- Closes the rear of a servo motor's frame and carries the rear bearing and the encoder.
- Datum: joint face on the frame, z = 0, rearward positive. Encoder and cover sit at z = 9.5.
- Frame bore 74 M7, then opened 0.07 by the shrunk-in stator, whose laminations end at z = -4.45; sealed by a 1 mm O-ring; 2.5 dowel at (-16.5, 36.8).
- Frame's outline at the joint: 79.8 square, its corners relieved to let in the motor's four M6 flange screws at radius 45, from 45°.
- Bearing 12 x 28 x 8 from z = -1.5, free to slide; preload washers take 2.1 behind it. Loads 228 N radial, 98 N axial.
- Potted winding, radius 19 to 34.1, reaches z = 5.35.
- Shaft tail, 10 across, passes through.
- Phase connector, 5.2 radially by 12.65, passes through at radius 29, 195°.
- Encoder ring: bore 34; three M2.5 screws at radius 23.2, from 0°.
- M3 screws: four ties at radius 42.5, from 31°; four for the cover at radius 42, from 59°; one earth at radius 31.8, 150°.
- IP55, about 90 °C. 20,000 a year.

Rear bearing and stator must share one axis, so the 73.99 mm spigot and the 28.01 mm bearing bore are turned in one chucking. The body is die-cast A380, which brings the connector's window, the ribs and the cored lobes with it.

The potted winding leaves little depth. The end wall is 2.8 mm thick, with 3.8 mm pads where the encoder and earth screws need thread; a pad still clears the potting by 0.35 mm. Six ribs of the same height tie the bearing boss to the rim. The boss has a 2.8 mm wall and reaches forward to z = -1.5, so the bearing lies inside the winding instead of behind it.

The bore ends at z = 8.6, which sets the washers' fitted height. The window is 6.4 x 14.2 mm and leaves 0.6 mm of room radially round the connector. A 33.96 mm pilot, 2 mm high, centres the encoder ring. The dowel hole has 0.1 mm of play, because the dowel only clocks the piece.

CAD program (build123d, mm):

```python
"""Rear bracket."""

from functools import cache
from math import cos, radians, sin, tan
from build123d import *

STOCK, BORE_STOCK = 0.5, 0.3  # left on faces that are machined, and in bores
SHORT_DRAFT = 1.5
CORE_DRAFT = 3
LEAD_IN, EDGE, ROOT_R = 0.5, 0.3, 0.5  # chamfers that lead a part in or break an edge; cast roots
SEAT_PLAY = 0.01  # H7 bearing bores
SPIGOT_PLAY = 0.04
REGISTER_PLAY = 0.01  # of the spigot in the bare frame; the shrunk-in stator opens the frame's bore by 0.07
M2 = 2
M2_5 = 2.5
M3 = 3
CLEARANCE = {M2: 2.4, M2_5: 2.9, M3: 3.4}
FRAME_HALF = 40.4
BRACKET_HALF = 40.1
RELIEF_INSET, RELIEF_R, CORNER_R = 14.4, 7, 2
SEAM = 0.3
TIE_R, TIE_ANGLE = 42.5, 31
COVER_SCREW_R, COVER_SCREW_ANGLE = 42, 90 - TIE_ANGLE
DOWEL_D = 2.5
DOWEL_DEPTH = 3.5
FRONT_DOWEL_XY = (16.5, -36.8)
REAR_DOWEL_XY = (-FRONT_DOWEL_XY[0], -FRONT_DOWEL_XY[1])
DOWEL_PLAY = 0.1
BRACKET_AT = 44
BRACKET_END_AT = 53.5
BRACKET_LENGTH = BRACKET_END_AT - BRACKET_AT
FLANGE_SIZE = 80
SPIGOT_LENGTH, SPIGOT_WALL = 3.4, 2.2  # the spigot ends 1.05 behind the stator's laminations
GROOVE_W = 1.3
GROOVE_DEPTH = 0.78
GROOVE_FROM = 0.8
RIB_COUNT, RIB_W = 6, 2
SCREW_BOSS_R = 3.2
REAR_BORE_D = 74
REAR_BEARING = (12, 17.1, 28, 8)
REAR_BEARING_AT = 42.5
WAVE_T = 0.3
WAVE_FITTED = 1.8
WAVE_WASHERS = 2  # nested: 98 N keep the front bearing on its seat against the rated thrust of 68 N
HEADER_R = 28.6
HEADER_ANGLE = 195
CATCH_SIZE = (0.8, 2.8, 2)
HEADER_WINDOW = (6.4, 14.2, 1)  # in the bracket: 0.6 of room round header and catch
BRACKET_WALL, BRACKET_PAD = 2.8, 3.8
LOBE_CORE_D, LOBE_CORE_DEPTH = 4.2, 3.5
REAR_BOSS_R, ENCODER_PILOT_D, ENCODER_PILOT_H, TAIL_PASSAGE_D = 16.8, 34, 2, 11
EARTH_R, EARTH_ANGLE = 31.8, 150
WAVE_AT = REAR_BEARING_AT + REAR_BEARING[3]
BRACKET_FLOOR = BRACKET_LENGTH - BRACKET_WALL
BRACKET_BOSS_END, BRACKET_BORE_END = REAR_BEARING_AT - BRACKET_AT, WAVE_AT + WAVE_FITTED + (WAVE_WASHERS - 1) * WAVE_T - BRACKET_AT
BASE_SCREW_ANGLE = 0
POST_R = 23.2


def polar(r, angle):
    return r * cos(radians(angle)), r * sin(radians(angle))


def slope(angle, length):
    return length * tan(radians(angle))


def bolt_circle(r, count, first):
    return [polar(r, first + 360 * k / count) for k in range(count)]


TIE_HOLES = bolt_circle(TIE_R, 4, TIE_ANGLE)
COVER_HOLES = bolt_circle(COVER_SCREW_R, 4, COVER_SCREW_ANGLE)
BASE_HOLES = bolt_circle(POST_R, 3, BASE_SCREW_ANGLE)
EARTH_XY = polar(EARTH_R, EARTH_ANGLE)


def turned(points, rounds=()):
    """A section of (radius, z) corners, revolved about Z; rounds: (radius, corner, corner, ...)."""
    with BuildPart(mode=Mode.PRIVATE) as body:
        with BuildSketch(Plane.XZ) as section:
            with BuildLine():
                Polyline(*points, close=True)
            make_face()
            for radius, *corners in rounds:
                fillet([section.vertices().sort_by_distance((*points[k], 0))[0] for k in corners], radius)
        revolve(section.sketch, Axis.Z)
    return body.part


def ring(inner_r, outer_r, z0, z1):
    return turned([(inner_r, z0), (outer_r, z0), (outer_r, z1), (inner_r, z1)])


def blind_hole(d, depth, drill_d, drill_depth):
    """A hole down from z = 0: its thread or reamed part, and the drill's run-out and point under it."""
    steps = [(d / 2, -depth), (drill_d / 2, -depth)] if drill_d != d else []
    return turned([(0, 0), (d / 2, 0), *steps, (drill_d / 2, -drill_depth), (0, -drill_depth - slope(20, drill_d / 2))])


def clocking_hole():
    return blind_hole(DOWEL_D + DOWEL_PLAY, DOWEL_DEPTH, DOWEL_D + DOWEL_PLAY, DOWEL_DEPTH)


def body_outline(half, corner_r=CORNER_R):
    """The housings' outline; a smaller one lies evenly inside the frame's."""
    less = FRAME_HALF - half
    with BuildSketch(mode=Mode.PRIVATE) as outline:
        Rectangle(2 * half, 2 * half)
        with GridLocations(2 * FRAME_HALF, 2 * FRAME_HALF, 2, 2):
            RectangleRounded(2 * (RELIEF_INSET + less), 2 * (RELIEF_INSET + less), RELIEF_R + less, mode=Mode.SUBTRACT)
        fillet([v for v in outline.vertices() if max(abs(v.X), abs(v.Y)) > half - 0.01], corner_r)
    return outline.sketch


def spigot_profile(bore_d):
    """(radius, distance from the mating face) along a spigot with its O-ring groove, from the root to the end."""
    r, groove_r = (bore_d - REGISTER_PLAY) / 2, bore_d / 2 - GROOVE_DEPTH
    return [(r, 0), (r, GROOVE_FROM), (groove_r, GROOVE_FROM), (groove_r, GROOVE_FROM + GROOVE_W), (r, GROOVE_FROM + GROOVE_W),
            (r, SPIGOT_LENGTH - EDGE), (r - EDGE, SPIGOT_LENGTH)]


@cache
def rear_bracket_casting():
    spigot_r, spigot_end, back = REAR_BORE_D / 2, -SPIGOT_LENGTH - STOCK, BRACKET_LENGTH + STOCK
    room_r, bore_r, pilot_r = spigot_r - SPIGOT_WALL, REAR_BEARING[2] / 2 - BORE_STOCK, ENCODER_PILOT_D / 2 + STOCK
    pilot_end, passage_r = BRACKET_LENGTH + ENCODER_PILOT_H, TAIL_PASSAGE_D / 2
    with BuildPart() as casting:
        extrude(Pos(Z=back) * body_outline(BRACKET_HALF), amount=-back - STOCK, taper=SHORT_DRAFT)
        chamfer(casting.edges().group_by(Axis.Z)[0], SEAM + STOCK)
        add(ring(0, room_r + 1, -1, back), mode=Mode.SUBTRACT)
        # spigot, end wall, bearing housing and the encoder's pilot
        add(turned([(spigot_r + STOCK, spigot_end), (spigot_r + STOCK + 0.2, -STOCK), (spigot_r, back), (pilot_r + 0.1, back),
                    (pilot_r, pilot_end), (passage_r + 0.2, pilot_end), (passage_r, BRACKET_BORE_END - STOCK),
                    (bore_r - 0.45, BRACKET_BORE_END - STOCK), (bore_r, BRACKET_BOSS_END), (REAR_BOSS_R, BRACKET_BOSS_END),
                    (REAR_BOSS_R + 0.4, BRACKET_FLOOR), (room_r - 0.3, BRACKET_FLOOR), (room_r + 0.25, spigot_end)], [(0.8, 10, 11), (ROOT_R, 7)]))
        with BuildSketch(Plane.XY.offset(BRACKET_FLOOR + 0.5)):
            with PolarLocations((REAR_BOSS_R + room_r) / 2, RIB_COUNT, HEADER_ANGLE + 180 / RIB_COUNT):
                Rectangle(room_r - REAR_BOSS_R + 1, RIB_W)
            with Locations(*BASE_HOLES, EARTH_XY):
                Circle(SCREW_BOSS_R)
        extrude(amount=BRACKET_WALL - BRACKET_PAD - 0.5, taper=CORE_DRAFT)
        with BuildSketch(Plane.XY.offset(-STOCK)):
            with Locations(*TIE_HOLES, *COVER_HOLES):
                Circle(LOBE_CORE_D / 2)  # cores out the thick lobes
        extrude(amount=LOBE_CORE_DEPTH + STOCK, taper=CORE_DRAFT, mode=Mode.SUBTRACT)
        with BuildSketch(Plane.XY.offset(back)):
            with PolarLocations(HEADER_R + CATCH_SIZE[0] / 2, 1, HEADER_ANGLE):
                RectangleRounded(*HEADER_WINDOW)  # for the phase header
        extrude(amount=-BRACKET_PAD - STOCK, taper=-CORE_DRAFT, mode=Mode.SUBTRACT)
    return casting.part


far, bore_r, pilot_r = FLANGE_SIZE, (REAR_BEARING[2] + SEAT_PLAY) / 2, (ENCODER_PILOT_D - SPIGOT_PLAY) / 2
spigot = [(r, -z) for r, z in spigot_profile(REAR_BORE_D)]
inside_r, pilot_end = REAR_BORE_D / 2 - SPIGOT_WALL - 1, BRACKET_LENGTH + ENCODER_PILOT_H
with BuildPart() as bracket:
    add(rear_bracket_casting())
    # front face and spigot, bearing bore, rear face and pilot
    add(turned([(far, 0), *spigot, (inside_r, -SPIGOT_LENGTH), (inside_r, -SPIGOT_LENGTH - 1), (far, -SPIGOT_LENGTH - 1)]), mode=Mode.SUBTRACT)
    add(turned([(0, BRACKET_BOSS_END), (bore_r + LEAD_IN, BRACKET_BOSS_END), (bore_r, BRACKET_BOSS_END + LEAD_IN),
                (bore_r, BRACKET_BORE_END), (0, BRACKET_BORE_END)]), mode=Mode.SUBTRACT)
    add(turned([(far, BRACKET_LENGTH), (pilot_r, BRACKET_LENGTH), (pilot_r, pilot_end - EDGE),
                (pilot_r - 2 * EDGE, pilot_end + EDGE), (far, pilot_end + EDGE)]), mode=Mode.SUBTRACT)
    for holes, d in ((TIE_HOLES, CLEARANCE[M3]), (COVER_HOLES, M3), ([EARTH_XY], M3), (BASE_HOLES, M2_5)):
        with Locations(*holes):
            Hole(d / 2)
    with Locations(Location((*REAR_DOWEL_XY, 0), (180, 0, 0))):
        add(clocking_hole(), mode=Mode.SUBTRACT)

result = bracket.part
```
